A keyboard drawer must not slide shut when someone bumps it. Design the latch piece that turns on the drawer's runner and blocks the fixed slide member at full stroke. It must engage by itself, without a spring, and release by thumb.

Measured from the pivot axis, with "back" toward the rack:
- pivot: 5 mm shoulder, 4 long, with a 1 mm washer against the runner
- fixed member: top edge 7 below; flange 1 thick, starting 1.2 out from the runner's face
- front end of that member at full stroke: 61.5 back
- moving member's top: 9.5 below, the floor for the dropped nose
- rail face 7 out from the runner; a cover 15 above
- when the drawer is home, the fixed member runs beneath the whole piece

One latch may take the whole 250 N shove. Dry indoor air, bare fingers. Two per drawer, 6,000 a year.

Gravity has to do the work, so the long arm is the nose: 60 mm, against a tail of 35. That leaves only 3 to 4 g of net weight at the tip, and a sticky coat could hold it up. I therefore use bare 304 stainless, 2.5 mm, laser cut flat and tumbled smooth.

The nose stops 1.5 mm short of the slide's end, so it falls freely. Its sole is 7 below the pivot, level with the slide's top, and drops 2.5 to cover the whole 1 mm flange. Contact is 2.3 wide: 250 N / 2.3 mm² = 109 MPa. The push acts below the pivot and turns the nose further down.

Between nose and tail the lower edge is 1.5 higher than the sole, so only the nose rides on the slide and the tail has room to dip. The tail rises into a thumb tab 12 above the pivot, with 3 mm corner radii. The bore is 5.2 for a free turn on the shoulder.

The model, in CadQuery:

```python
"""Lock-out catch. Pawl whose nose rides on the slide's outer member and drops before its end at full stroke; a thumb on its tail lifts it"""

import cadquery as cq

HEAVY = 2
OUTER_H = 18
SLIDE_Z = HEAVY + OUTER_H / 2  # the outer member stands on the rail's foot
CATCH_T = 2.5
CATCH_NOSE = 60
CATCH_TAIL = 35
CATCH_W = 11
CATCH_R = 3
CATCH_Z = 27

edge, sole = CATCH_W / 2, SLIDE_Z + OUTER_H / 2 - CATCH_Z
catch = (
    cq.Workplane("XY")
    .polyline([
        (-CATCH_TAIL, -edge), (CATCH_NOSE - 12, -edge), (CATCH_NOSE - 8, sole), (CATCH_NOSE, sole), (CATCH_NOSE, edge),
        (25 - CATCH_TAIL, edge), (17 - CATCH_TAIL, 12), (-CATCH_TAIL, 12),
    ])
    .close()
    .extrude(CATCH_T / 2, both=True)
    .edges("|Z")
    .filter(lambda e: e.Center().x < 0 or e.Center().y > 0)
    .fillet(CATCH_R)
    .faces(">Z")
    .workplane(origin=(0, 0, 0))
    .hole(2 * 2.6)
)

result = catch
```
